The lifting mast of a driverless stacker hangs between two upright plates that stand on the rear face of a bulkhead. Design one plate that serves left and right. Measure back from that face and up from the floor.

The bulkhead backs the plate from 35 to 690 mm up. The mast's side channel is centred 153 mm back. It carries a lug 40 mm wide and 20 mm thick, chamfered 3 mm at its foot, whose underside must rest at 730 mm. It also has M12 threads 123 and 183 mm back, at heights of 330 and 700 mm. The mast comes down from above on a crane.

At full load each lug presses down with 7 kN and pulls away from the bulkhead with 5.5 kN. The carriage passes 215 mm behind the bulkhead. Keep 30 mm off the floor. Dry indoor use; 200 a year.

The lug has to drop in from above and then carry both forces, so the plate gets a slot that is open at the top. It is 40.4 mm wide, 0.2 free on each side, and flares to 50 over the last 10 mm to catch the lug. Its floor lies at 730 and the plate ends at 760.

The plate is laser-cut from 15 mm S355. Above the lug's chamfer the pull bears on 17 x 15 mm of the slot's side: 5,500 / 255 = 22 MPa. The horn behind the slot is 34.8 mm wide and sees 5,500 / (34.8 x 15) = 11 MPa in shear.

The four bolt holes are 13.5 mm, free on M12, so the bolts clamp the mast and the slot carries it. The plate reaches 208 mm back, which leaves the carriage 7, and starts 35 above the floor. It is flat with no handed features, so one cutting program makes both sides.

The model, in OpenSCAD:

```openscad
// Mast cheek. x runs back from the truck's drive end, so the bulkhead's rear face lies at x = 712; y runs up from the floor.

$fn = 96;

CLEAR_12 = 13.5;  // ISO 273 clearance hole
SIDES = [-1, 1];
EDGE_BREAK = 0.5;  // radius of the cut edges that a hand meets; they are dressed at the bench before coating
BODY_L = 700;
GROUND = 35;
BULKHEAD_T = 12;
BACK = BODY_L + BULKHEAD_T;
FRAME_T = 15;
FRAME_TOP = 760;
FRAME_BACK = 920;
CORNER_R = 15;
MAST_Y = 865;
HOOK_W = 40;
HOOK_Z = 730;
MAST_BOLTS = [for (s = SIDES, z = [330, 700]) [MAST_Y + s * 30, z]];

slot_w = HOOK_W / 2 + 0.2;   // half width of the hook slot
mouth_w = HOOK_W / 2 + 5;    // half width at its flared mouth
mouth_z = FRAME_TOP - 10;    // where the flare starts
eps = 0.1;

// A sheet with a convex outline, its edges rounded on both sides.
module rounded_sheet(t, r) {
    hull()
        for (a = [0 : 10 : 90])
            translate([0, 0, r * (1 - cos(a))])
                linear_extrude(height = t - 2 * r * (1 - cos(a)))
                    offset(delta = -r * (1 - sin(a)))
                        children();
}

// The full width of the cheek, up to the floor of the slot.
module below_slot() {
    translate([BACK, GROUND])
        square([FRAME_BACK - BACK, HOOK_Z - GROUND]);
}

module front_of_slot() {
    polygon([
        [BACK, GROUND],
        [MAST_Y - slot_w, GROUND],
        [MAST_Y - slot_w, mouth_z],
        [MAST_Y - mouth_w, FRAME_TOP],
        [BACK, FRAME_TOP]
    ]);
}

module behind_slot() {
    hull() {
        polygon([
            [MAST_Y + slot_w, GROUND],
            [FRAME_BACK, GROUND],
            [MAST_Y + mouth_w, FRAME_TOP],
            [MAST_Y + slot_w, mouth_z]
        ]);
        translate([FRAME_BACK - CORNER_R, FRAME_TOP - CORNER_R])
            circle(r = CORNER_R);
    }
}

difference() {
    union() {
        rounded_sheet(FRAME_T, EDGE_BREAK) below_slot();
        rounded_sheet(FRAME_T, EDGE_BREAK) front_of_slot();
        rounded_sheet(FRAME_T, EDGE_BREAK) behind_slot();
    }
    for (p = MAST_BOLTS)
        translate([p[0], p[1], -eps])
            cylinder(d = CLEAR_12, h = FRAME_T + 2 * eps);
}
```
